- A parachute pulls on a 3 mm aluminium eye plate that lies against the outside of a 3 mm plywood wall. This part carries one foot of the plate into the wood.
- Force: up to 680 N along the wall, as a jerk when the canopy opens.
- The wall can have a hole of any size up to 14 mm. The eye plate's hole is 8.1 mm.
- An M4 x 8 button screw with a 1 mm washer comes from outside and must clamp the plate.
- Inside the wall a battery slides past, 3 mm from the wood, and its lifting strap 1.8 mm. Nothing may touch them.
- Needed: 800 a year.

Plywood is the weak partner here. An M4 screw alone would press on it with 680 / (4 x 3) = 57 MPa. A body 12 mm across brings that down to 19 MPa, so the part is a stepped bush.

It is turned from 7075-T6 bar, drilled and tapped M4 right through, then faced on its flange. The neck is 8 mm across to suit the eye plate. It ends 0.2 mm short of the plate's outer face, so the washer clamps the plate and not the bush.

A flange of 17 x 1.2 mm bears on the inside of the wall and leaves 1.8 mm to the battery and 0.6 to its strap. The screw's tip stops 0.2 mm inside the flange, so it can't scratch the pack.

The model, in build123d:

```python
"""Eye bush."""

from build123d import *

PLY = 3
EYE_T = 3
BUSH_D = 12
BUSH_NECK = 8
BUSH_FLANGE = (17, 1.2)


def revolved(profile):
    """A ring or disc about z from its section, as (radius, z) corners."""
    with BuildPart() as part:
        with BuildSketch(Plane.XZ):
            with BuildLine():
                Polyline(*profile, close=True)
            make_face()
        revolve(axis=Axis.Z)
    return part.part


def bush_profile():
    """Own z runs outboard from the side wall's inner face."""
    (flange, thick), neck, end = BUSH_FLANGE, BUSH_NECK / 2, PLY + EYE_T - 0.2
    return [(flange / 2, -thick), (flange / 2, 0), (BUSH_D / 2, 0), (BUSH_D / 2, PLY), (neck, PLY), (neck, end - 0.4), (neck - 0.4, end)]


corners = bush_profile()

result = revolved([(2, corners[0][1]), *corners, (2, corners[-1][1])])
```
